We need the low front arm of a small folding drone, 100,000 a year. It holds a motor out from the body and folds back along the body's side.

Datum: hinge axis and ground; x toward the motor, y outward. The arm turns through 118° on a 5 mm post, between a shim at z 10.3 and a rubber ring at z 18.1. A spring nose on the body (2 mm radius, 3.6 high from z 14.4, free tip 5.55 from the axis, toward -y of the folded arm) must hold it at both ends. The motor's seat is at x 80.2, y 5.7, z 9.8; its base is 13.2 across, with three M1.6 threads on a 10 mm circle, and its 19.4 mm bell starts 3.3 higher. It lifts 0.8 N.

Folded, the arm rests on a body wall at y -4.7, near x 77; open, on one at y 6.4, from x 2.5 to 8.3. Its own blades lie above z 20.5. Keep 4 mm off the ground. Three 0.75 mm wires must reach the body through the hinge.

Wires and a low weight ask for a hollow beam, and the volume pays for a mould: ABS, 1.15 mm walls, open below for a separate cover.

The hinge leaves only 7.8 mm of height at the eye, while the motor's seat lies lower. The underside therefore slopes from z 10.3 to 5.7 between 24 and 56 mm from the hinge, still above the 4 mm asked. The top stays at 18.1, which leaves 2.4 mm under the blades' level, and steps down to the cup's rim at 12.8. At the shallow end thrust gives 0.8 N × 66 mm = 53 N mm, over about 30 mm³, or 2 MPa.

The eye has a radius of 6.4 mm, and the arm's outer side runs straight on from it to meet the open stop. Its two notches are 118° apart and 0.48 mm deep (0.55 mm from the full radius, less what the draft takes), in a wall thickened to 1.5 mm. The wires curl round the hub and leave by a notch in the lower edge, 5.4 wide, which the mould forms without a slide. A bumper on the cup touches the body wall, so the rest of the arm doesn't rub.

The part in FreeCAD (millimetres):

```python
"""Front right arm."""

import FreeCAD as App
import Part
from FreeCAD import Vector
from math import atan2, cos, radians, sin, tan

DRAFT = 1.0
RIB_DRAFT = 0.6
PILOT = {1.4: 1.1, 1.7: 1.35, 2: 1.6}  # thread-forming screw: its pilot hole
CLEAR = {1.4: 1.6, 1.6: 1.8, 1.7: 1.9}  # its clearance hole
BOSS = {1.4: 3.2, 1.7: 3.8}  # its boss
EYE_BORE = 5.15
HUB_D = 7.3
EYE_R = 6.4
EYE_WALL = 1.5
NOTCH_R, NOTCH_DEPTH = 1.8, 0.55  # detent and O-ring hold 0.15 N m, which is 2 N at the motor
LEAF_W = 3.6
WINDOW_AT, WINDOW_W, WINDOW_H = 208, 5.4, 3.5  # where the wires leave the eye
ARM_WALL = 1.15
CUP_R = 9.9
WELL_R = 8.7
BUMPER_R = 1.2
FLOOR_DROP = 3  # from the cup's rim to the motor's seat
FRONT_ARM = dict(
    swing=118, motor=(80.2, 5.7), outer=9.7, inner=1.7, root=(10.3, 18.1), rim=12.8, screws=[(19, 2.8), (63, 5.2)],
    top=[(-12, 18.1), (65.2, 18.1, 12), (70.6, 16.1, 3), (72.8, 12.8), (100, 12.8)],
    bottom=[(-12, 10.3), (24, 10.3, 20), (56, 5.7, 20), (100, 5.7)], bumper=(-3.2, -9.19))
FRONT_ROOT = (14, -1.6)  # the front arm runs straight this far, with its inner side here
BELL_D = 19.4
MOUNT_R = 5
MOUNT_ANGLES = (60, 180, 300)


def polar(r, angle, at=(0, 0)):
    return at[0] + r * cos(radians(angle)), at[1] + r * sin(radians(angle))


def span(a0, a1, b0, b1, r=0):
    return [(a0, b0, r), (a1, b0, r), (a1, b1, r), (a0, b1, r)]


def oblong(a, b, long, wide, r=0):
    return span(a - long / 2, a + long / 2, b - wide / 2, b + wide / 2, r)


def closed(line, level):
    """An open side line, closed at a level above or below it."""
    return line + [(line[-1][0], level), (line[0][0], level)]


def outline(corners, inset=0.0):
    """The closed wire through rounded corners, moved in by inset."""
    spots = [Vector(c[0], c[1], 0) for c in corners]
    sense = 1 if sum(p.cross(q).z for p, q in zip(spots, spots[1:] + spots[:1])) > 0 else -1
    turns = []
    for k, spot in enumerate(spots):
        a = (spot - spots[k - 1]).normalize()
        b = (spots[(k + 1) % len(spots)] - spot).normalize()
        tip = spot + Vector(-a.y - b.y, a.x + b.x, 0) * (sense * inset / (1 + a.dot(b)))
        turn = atan2(a.cross(b).z, a.dot(b)) * sense
        r = max(corners[k][2] - (inset if turn > 0 else -inset), 0.2) if any(corners[k][2:]) else 0
        run = r * tan(abs(turn) / 2)
        start, end = tip - a * run, tip + b * run
        middle = tip + (b - a).normalize() * (r / cos(turn / 2) - r) if r else None
        if r and turns and turns[-1][1] is not None and (start - turns[-1][2]).Length < 1e-6:
            turns[-1] = (turns[-1][0], start, end)  # the same arc runs on
        else:
            turns.append((start, middle, end))
    edges = []
    for (start, middle, end), following in zip(turns, turns[1:] + turns[:1]):
        if middle is not None:
            edges.append(Part.Arc(start, middle, end).toShape())
        if (following[0] - end).Length > 1e-6:
            edges.append(Part.LineSegment(end, following[0]).toShape())
    return Part.Wire(edges)


def prism(corners, start, end):
    face = Part.Face(outline(corners))
    face.translate(Vector(0, 0, start))
    return face.extrude(Vector(0, 0, end - start))


def side_prism(corners, inset=0.0):
    """A side view, given as (x, z), extruded across the whole arm."""
    face = Part.Face(outline(corners, inset))
    face.rotate(Vector(0, 0, 0), Vector(1, 0, 0), 90)
    face.translate(Vector(0, -30, 0))
    return face.extrude(Vector(0, 60, 0))


def drafted(corners, start, end, inset=0.0, draft=DRAFT):
    """An extrusion that has its size at start and narrows toward end."""
    lean = abs(end - start) * tan(radians(draft))
    first, last = outline(corners, inset), outline(corners, inset + lean)
    first.translate(Vector(0, 0, start))
    last.translate(Vector(0, 0, end))
    return Part.makeLoft([first, last], True, True)


def rib(corners, root, tip):
    """A rib that has its size at the tip."""
    return drafted(corners, tip, root, draft=-RIB_DRAFT)


def peg(a, b, root, tip, d, draft=RIB_DRAFT):
    """A boss, or the core pin of a hole, that has its size at the tip."""
    high = abs(tip - root)
    r_root, r_tip = d / 2 + high * tan(radians(draft)), d / 2
    low_r, high_r = (r_root, r_tip) if tip > root else (r_tip, r_root)
    return Part.makeCone(low_r, high_r, high, Vector(a, b, min(root, tip)))


def bore(a, b, start, end, d):
    return Part.makeCylinder(d / 2, end - start, Vector(a, b, start))


def lead_in(a, b, mouth, way, d, size=0.3):
    """The chamfer at the mouth of a hole that runs that way."""
    return peg(a, b, mouth - way * 0.01, mouth + way * (size + 0.1), d - 0.2, 45)


def cored_pilot(a, b, mouth, room, screw):
    """A tapered pilot that runs up to the wall of the room, so that no sink shows over its boss."""
    return [one(peg(a, b, mouth + 12, mouth, PILOT[screw] + 0.05, -RIB_DRAFT).common(room)), lead_in(a, b, mouth, 1, PILOT[screw], 0.25)]


def one(shape):
    """The largest solid of what a boolean gives."""
    return max(shape.Solids, key=lambda s: s.Volume)


LEAN = tan(radians(DRAFT))


def arm_plan(arm):
    x, y = arm["motor"]
    reach = CUP_R * 2 ** 0.5
    cup = [(x - reach + y - arm["inner"], arm["inner"], 7), (x, y - reach, CUP_R), (x + reach, y, CUP_R), (x, y + reach, CUP_R), (x - reach + arm["outer"] - y, arm["outer"], 7)]
    on_tangent = lambda angle, level: ((EYE_R - level * sin(radians(angle))) / cos(radians(angle)), level)
    return cup + [(FRONT_ROOT[0], EYE_R, 30), (-EYE_R, EYE_R, EYE_R), (-EYE_R, -EYE_R, EYE_R), (*on_tangent(310, -EYE_R), EYE_R), (*on_tangent(310, FRONT_ROOT[1]), 6)]


def arm_base(arm):
    return arm["bottom"][-1][1]


def arm_walls(arm, inset, low, high):
    return drafted(arm_plan(arm), low, high, inset + (low - arm["root"][0]) * LEAN)


def under_arm(arm):
    """All that lies under the arm's bottom line."""
    return side_prism(closed(arm["bottom"], -20))


def arm_room(arm, depth):
    """The channel inside an arm, open below, which ends under the motor's seat."""
    seat = arm["rim"] - FLOOR_DROP
    room = arm_walls(arm, depth, arm_base(arm) - 1, 45).common(side_prism(closed(arm["top"], -20), depth))
    return one(room.cut(peg(*arm["motor"], 50, seat - depth, 2 * (CUP_R + 0.2 + depth))))


def eye_lining(arm):
    """What thickens the eye's wall behind the detent notches."""
    low, high = arm["root"]
    sector = prism([(0, 0), polar(20, 135), polar(20, 210), polar(20, 290)], 0, 50)
    lining = bore(0, 0, low - 1, high - 0.5, 2 * EYE_R - 1).common(sector)
    return one(lining.cut(peg(0, 0, low - 1, high, 2 * (EYE_R - EYE_WALL) - 0.15)))


def wire_window(arm):
    """The wires' window, which runs up from the bottom edge."""
    window = drafted(span(4, 9, -WINDOW_W / 2, WINDOW_W / 2), arm["root"][0] - 1, arm["root"][0] + WINDOW_H)
    window.rotate(Vector(0, 0, 0), Vector(0, 0, 1), WINDOW_AT)
    return window


def cover_level(arm, x):
    """The height of the arm's bottom at one of the cover's screws."""
    return arm["bottom"][0][1] if x < arm["bottom"][1][0] else arm_base(arm)


def build_arm(arm):
    (mx, my), (low, high), rim = arm["motor"], arm["root"], arm["rim"]
    seat = rim - FLOOR_DROP
    base, top = arm_base(arm), max(c[1] for c in arm["top"])
    shell = arm_walls(arm, 0, base, top)
    shell = shell.makeFillet(0.9, [e for e in shell.Edges if abs(e.CenterOfMass.z - top) < 1e-4])
    shell = shell.common(side_prism(closed(arm["top"], -20)))
    shell = shell.cut(arm_room(arm, ARM_WALL))
    shell = shell.fuse(eye_lining(arm))
    shell = shell.fuse(peg(0, 0, high - 0.5, low, HUB_D))
    shell = shell.cut(under_arm(arm)).cut(wire_window(arm))

    # bore of the hinge, and the detent's notches for folded and for open
    shell = shell.cut(peg(0, 0, low, high, EYE_BORE)).cut(lead_in(0, 0, low, 1, EYE_BORE + 0.1))
    for angle in (270, 270 - arm["swing"]):
        shell = shell.cut(peg(*polar(EYE_R - NOTCH_DEPTH + NOTCH_R, angle), high + 1, high - LEAF_W - 0.4, 2 * NOTCH_R, DRAFT))

    # folding stop
    bumper = Part.makeCone(BUMPER_R, BUMPER_R - (rim - base) * tan(radians(RIB_DRAFT)), rim - base,
                           Vector(mx + arm["bumper"][0], my + arm["bumper"][1], base))
    shell = shell.fuse(bumper.cut(bore(mx, my, 0, 50, 2 * CUP_R - 1.2))).removeSplitter()

    # the motor's well, its screws, and holes for its shaft and wires
    shell = shell.cut(peg(mx, my, rim + 1, seat, 2 * WELL_R)).cut(peg(mx, my, rim + 8, rim, BELL_D + 0.8))
    for a in MOUNT_ANGLES:
        shell = shell.cut(bore(*polar(MOUNT_R, a, (mx, my)), seat - 2, seat, CLEAR[1.6]))
    shell = shell.cut(bore(mx, my, seat - 2, seat, 4.8))
    shell = shell.cut(prism(oblong(mx - 7.6, my, 1.9, 4, 0.6), seat - 2, seat))

    # bosses for the cover
    boss_room, pilot_room = arm_room(arm, ARM_WALL / 2), arm_room(arm, ARM_WALL + 0.1)
    for x, y in arm["screws"]:
        mouth = cover_level(arm, x) + 2.3
        shell = shell.fuse(one(peg(x, y, 45, mouth, BOSS[1.4]).common(boss_room)))
        shell = shell.fuse(one(rib(span(x - 0.5, x + 0.5, y, y + 6), 45, mouth + 0.2).common(boss_room)))
        for tool in cored_pilot(x, y, mouth, pilot_room, 1.4):
            shell = shell.cut(tool)
    return shell.removeSplitter()


result = build_arm(FRONT_ARM)
Part.show(result)
```
